The front wheels of a small toy car steer 20° each way. This piece carries one wheel and turns about a vertical axis; one design must serve left and right. Heights are above the floor, other distances from the steering axis.
- Above: a fixed 2 mm steel pin on the axis, from a flat face at 26.4 mm down to 22.4 mm.
- Below: an ABS lug with a 3.15 mm hole, from 16.6 down to 13 mm.
- Wheel pin: 2 mm steel, 20 mm high, turning in this piece. Its head is 3.3 mm inboard and the wheel's hub 3.3 mm outboard.
- Steering rod: its slot is 2.4 mm wide, 9.5 mm behind the axis, between 15.2 and 18.4 mm high.
- The body's end is 5 mm inboard. Above 14.2 mm it is open from 7 mm ahead of the axis to 11 mm behind, and there, above 16.6 mm, this piece has room to 5.8 mm inboard.
- Keep 8 mm off the floor.
- Load: 30 N up at the tyre's middle, 10 mm outboard.
- Runs dry. 200,000 a year.

It turns on steel and ABS without grease, so the piece is moulded acetal. It is symmetrical left to right, and one mould serves both sides.

The landing load twists it with 30 x 10 = 300 N mm. The pin above and the lug below take that about 9.3 mm apart, so each sees 32 N. The lower journal is 3 mm thick and sees about 20 MPa at its root, well under acetal's 65 MPa. The peg runs on below the lug at 2.4 mm, to 9 mm above the floor.

The body is 3.9 mm across. It rests on the lug and stops 0.3 mm under the upper face. A boss 6.2 mm long carries the wheel pin and leaves 0.2 mm at each end. Both pin holes are 2.15 mm. An arm reaches back over the steering rod and drops a 2.2 mm pin into its slot. The mould opens along the wheel pin, and one slide forms the upper hole.

The part in OpenSCAD (millimetres):

```openscad
// Knuckle. About the kingpin, at the height where it stands; the same piece serves both sides.

$fn = 96;
eps = 0.01;

AXLE_Z = 20;
BELLY = 13;
RUNNING = 0.15;
SLIDING = 0.3;
DECK_Z = 26.4;
POST_TOP = 34.4;
AXLE_D = 2;
STEER_ARM = 9.5;
KINGPIN_D = 2;
KINGPIN_L = 12;
KNUCKLE_Z = 16.6;
KNUCKLE_W = 6.2;
KNUCKLE_D = 3.9;
KNUCKLE_PEG_D = 2.4;
KNUCKLE_FOOT = 9;
KNUCKLE_JOURNAL_D = 3;  // the peg is thicker inside its lug
ROD_Z = 16.8;
ROD_H = 3.2;
STEER_PIN_D = 2.2;

top = DECK_Z - SLIDING;
arm_z = ROD_Z + ROD_H / 2 + 0.2;
pin_z = ROD_Z - ROD_H / 2 + 0.4;

// A bore down along z with a lead-in at z0.
module bore(d, z0, z1, lead = 0.3) {
    rotate_extrude()
        polygon([
            [0, z0 + eps],
            [d / 2 + lead / 2, z0 + eps],
            [d / 2 + lead / 2, z0],
            [d / 2, z0 - lead],
            [d / 2, z1],
            [0, z1]
        ]);
}

// The post with its journal and peg, chamfered at the foot.
module post(foot_chamfer = 0.4) {
    rotate_extrude()
        polygon([
            [0, KNUCKLE_FOOT],
            [KNUCKLE_PEG_D / 2 - foot_chamfer, KNUCKLE_FOOT],
            [KNUCKLE_PEG_D / 2, KNUCKLE_FOOT + foot_chamfer],
            [KNUCKLE_PEG_D / 2, BELLY + 0.3 - 0.4],
            [KNUCKLE_JOURNAL_D / 2, BELLY + 0.3],
            [KNUCKLE_JOURNAL_D / 2, KNUCKLE_Z],
            [KNUCKLE_D / 2, KNUCKLE_Z],
            [KNUCKLE_D / 2, top],
            [0, top]
        ]);
}

module axle_cylinder(r, length) {
    translate([0, 0, AXLE_Z])
        rotate([0, 90, 0])
            cylinder(r = r, h = length, center = true);
}

module steering_arm() {
    translate([0, 0, arm_z])
        linear_extrude(2.4)
            hull()
                for (y = [0, STEER_ARM])
                    translate([0, y])
                        circle(d = 3.6);
    translate([0, STEER_ARM, pin_z])
        cylinder(d = STEER_PIN_D, h = arm_z - pin_z + eps);
}

difference() {
    union() {
        post();
        axle_cylinder(KNUCKLE_D / 2 + 0.15, KNUCKLE_W);
        steering_arm();
    }
    axle_cylinder(AXLE_D / 2 + RUNNING / 2, KNUCKLE_W + 2 * eps);
    bore(KINGPIN_D + RUNNING, top, POST_TOP - KINGPIN_L - 0.4);
}
```
